- Joins the two legs of a wheel fork to the steering spindle above it.
- Heights are measured down from the spindle flange's upper face, sideways sizes from the steering axis.
- Spindle: flange 23 mm diameter, 3 mm thick, with four M3 threads on a 17.5 mm circle. Its bore is 6 mm at the mouth, and a slot 4 mm wide runs from it through the flange's full thickness to the inboard edge.
- Fork legs: inner faces at ±46 mm. Each takes two M3 screws, 17 mm apart and 3 mm down.
- Room: a fixed housing starts 1 mm above the datum; the wheel's tread passes 8 mm below it.
- A 3 mm motor lead must get from the inboard leg into the spindle's bore.
- Loads: 100 N upward on the axis; 9 N m of twist about the long axis at the inboard end.
- Dry sand and dust. 12 pieces a year.

Only 9 mm lies between tread and housing, so the bridge is a flat bar, 26 × 92 × 6 mm. That leaves 2 mm over the tread. I mill it from 6061-T6.

The spindle's flange sinks into a recess 3 mm deep, which centres it and costs no height. Its four screws are countersunk from below, clear of the tread. Each end has two M3 threads, 7 mm deep, for the legs.

The lead lies in a slot 4 mm wide, open at the top, so it can be laid in and not threaded. Under the flange it is only 2 mm deep, so the flange's own slot must lie over it to let the lead through. The slot leaves a 1 mm floor and makes the inboard half the weak one. Counting two 11 × 4 mm strips, 9 N m gives 9,000 / (2 × 0.26 × 11 × 4²) = 98 MPa of shear, about six tenths of what the alloy bears. Two shallow pockets lie beside the recess.

CAD program (CadQuery, mm):

```python
"""Fork bridge. z = 0 is its underside, 6 mm below the brief's datum; +y points inboard."""

import cadquery as cq

FORK_HALF = 46
FORK_W = 26
BRIDGE_T, BRIDGE_SCREW_X, GROOVE_W = 6, 8.5, 4
SPINDLE_FLANGE = 23
SPINDLE_FLANGE_T = 3
SPINDLE_PCD = 17.5
PITCH = {3: 0.5}
CORE = {3: 2.5}
CLEAR = {3: 3.4}
SUNK = 2.24  # ISO 10642 head over its thread

pockets = (
    cq.Workplane("XY", origin=(0, 0, BRIDGE_T - 2))
    .pushPoints([(0, -24), (0, 24)])
    .rect(FORK_W - 6, 20)
    .extrude(2)
    .edges("|Z")
    .fillet(3.5)
)

# Blind threads, drilled two pitches deeper.
ends = [(x, BRIDGE_T / 2) for x in (-BRIDGE_SCREW_X, BRIDGE_SCREW_X)]
tapped = (
    cq.Workplane("XZ", origin=(0, FORK_HALF, 0))
    .pushPoints(ends)
    .circle(3 / 2)
    .extrude(7)
    .pushPoints(ends)
    .circle(CORE[3] / 2)
    .extrude(7 + 2 * PITCH[3])
)

bridge = (
    cq.Workplane("XY")
    .box(FORK_W, 2 * FORK_HALF, BRIDGE_T, centered=(True, True, False))
    .faces(">Z")
    .workplane(origin=(0, 0, 0))
    .hole(SPINDLE_FLANGE + 0.04, SPINDLE_FLANGE_T)
    .cut(pockets)
)

bridge = (
    bridge.cut(  # for the wheel motor's lead
        cq.Workplane("XY", origin=(0, FORK_HALF / 2 + 1, 1))
        .slot2D(FORK_HALF + 8, GROOVE_W, 90)
        .extrude(BRIDGE_T)
    )
    .faces("<Z")
    .workplane(origin=(0, 0, 0))
    .polarArray(SPINDLE_PCD / 2, 45, 360, 4)
    .cskHole(CLEAR[3], SUNK * 3, 90)
    .cut(tapped)
    .cut(tapped.mirror("XZ"))
)

result = bridge
```
